The operator of a beading machine has a small control box on a floor-standing post. Please design its wrap-round body: front, top and back.

Datum is the middle of the box's floor plate, which is 152 mm wide, 146 mm deep and 3 mm thick and lies inside the body. Two 2 mm side plates close the ends, with their inner faces 76 mm to each side. All are welded together.

A separate front plate of 132 x 128 mm, with the switches, lies on the top face and is held by four M4 screws at ±59 mm across and ±57 mm along. Only 1.5 mm thick, it cannot hold threads. Switch blocks behind it reach ±55 mm and ±48 mm from its middle, though not both at one corner (the block corner farthest out lies at 55 and 45 mm), and 42 mm deep. They must come out upward with the plate.

Tilt the top 10 to 20 degrees toward the operator, and stay under 110 mm in height. The emergency stop gets hit hard. 60 a year.

One strip of 2 mm DC01, laser cut and folded twice, makes front, top and back. That leaves the welds at the ends and floor, where the side plates turn it into a stiff box that stands a blow on the stop button.

It is 152 mm wide, to fit between the side plates, and 150 mm deep, so the 146 mm floor lies between its walls. The front is 48 mm high and the back 90 mm, which tilts the top by 15.6 degrees and leaves room for blocks 42 mm deep.

The window is 118 x 104 mm. It lets the switch blocks through with 4 mm to spare on each side, but only 1.4 mm where a block's corner passes the window's rounded one, and the front plate covers it.

The screws need threads, and 2 mm sheet is thin for M4, so four 5.4 mm holes take self-clinching nuts. The window's corners have a 15 mm radius, which leaves about 7 mm of sheet beside each nut; sharp corners would leave 2 mm.

The model, in FreeCAD:

```python
"""Console shell.

Origin at the foot of the front's outer face, midway across; y runs to the back and z up.
The middle of the floor plate's underside lies at y = 75.
"""

import math
import FreeCAD as App
import Part
from FreeCAD import Vector

SHEET = 2
SHEET_R = 2
CONSOLE_W = 156
CONSOLE_L = 150
CONSOLE_FRONT = 48
CONSOLE_BACK = 90
CONSOLE_SLOPE = math.degrees(math.atan2(CONSOLE_BACK - CONSOLE_FRONT, CONSOLE_L))
CONSOLE_WINDOW = (118, 104, 15)
FASCIA_SCREWS = [(x * 59, y * 57) for x in (-1, 1) for y in (-1, 1)]
CLINCH = {4: (5.4, 7.9, 2), 6: (8.7, 11, 4.1)}


def folded(points, thickness, radius):
    """The section of a folded sheet whose outer face runs anticlockwise through the points."""
    outer_radius = radius + thickness
    outer, inner = [], []
    for before, corner, after in zip(points, points[1:], points[2:]):
        u = (before - corner).normalize()
        v = (after - corner).normalize()
        half = u.getAngle(v) / 2
        middle = (u + v).normalize()
        centre = corner + middle * (outer_radius / math.sin(half))
        reach = outer_radius / math.tan(half)
        bend = [corner + u * reach, centre - middle * outer_radius, corner + v * reach]
        outer.append(bend)
        inner.append([centre + (p - centre) * (radius / outer_radius) for p in bend])

    # the sheet's thickness at its two free ends
    axis = Vector(1, 0, 0)
    first = axis.cross((points[1] - points[0]).normalize()) * thickness
    last = axis.cross((points[-1] - points[-2]).normalize()) * thickness

    # out along the outer face and back along the inner one
    ring = [[points[0]]] + outer + [[points[-1]], [points[-1] + last]]
    ring += [bend[::-1] for bend in reversed(inner)] + [[points[0] + first]]
    edges = []
    for here, following in zip(ring, ring[1:] + ring[:1]):
        if len(here) == 3:
            edges.append(Part.Arc(*here).toShape())
        edges.append(Part.LineSegment(here[-1], following[0]).toShape())
    return Part.Face(Part.Wire(edges))


CONSOLE_TOP = App.Placement(
    Vector(0, CONSOLE_L / 2, (CONSOLE_FRONT + CONSOLE_BACK) / 2),
    App.Rotation(Vector(1, 0, 0), CONSOLE_SLOPE),
)
CONSOLE_CORNERS = [
    Vector(0, CONSOLE_L, 0),
    Vector(0, CONSOLE_L, CONSOLE_BACK),
    Vector(0, 0, CONSOLE_FRONT),
    Vector(0, 0, 0),
]

width = CONSOLE_W - 2 * SHEET
shell = folded(CONSOLE_CORNERS, SHEET, SHEET_R).extrude(Vector(width, 0, 0))
shell = shell.translated(Vector(-width / 2, 0, 0))

# window and screw holes, cut right through the sloping top
window_w, window_l, window_r = CONSOLE_WINDOW
window = Part.makeBox(window_w, window_l, 3 * SHEET, Vector(-window_w / 2, -window_l / 2, -2 * SHEET))
uprights = [e for e in window.Edges if e.BoundBox.ZLength > SHEET]
window = window.makeFillet(window_r, uprights)
cutters = [window]
for x, y in FASCIA_SCREWS:
    cutters.append(Part.makeCylinder(CLINCH[4][0] / 2, 3 * SHEET, Vector(x, y, -2 * SHEET)))

result = shell.cut([c.transformed(CONSOLE_TOP.toMatrix()) for c in cutters])
Part.show(result)
```
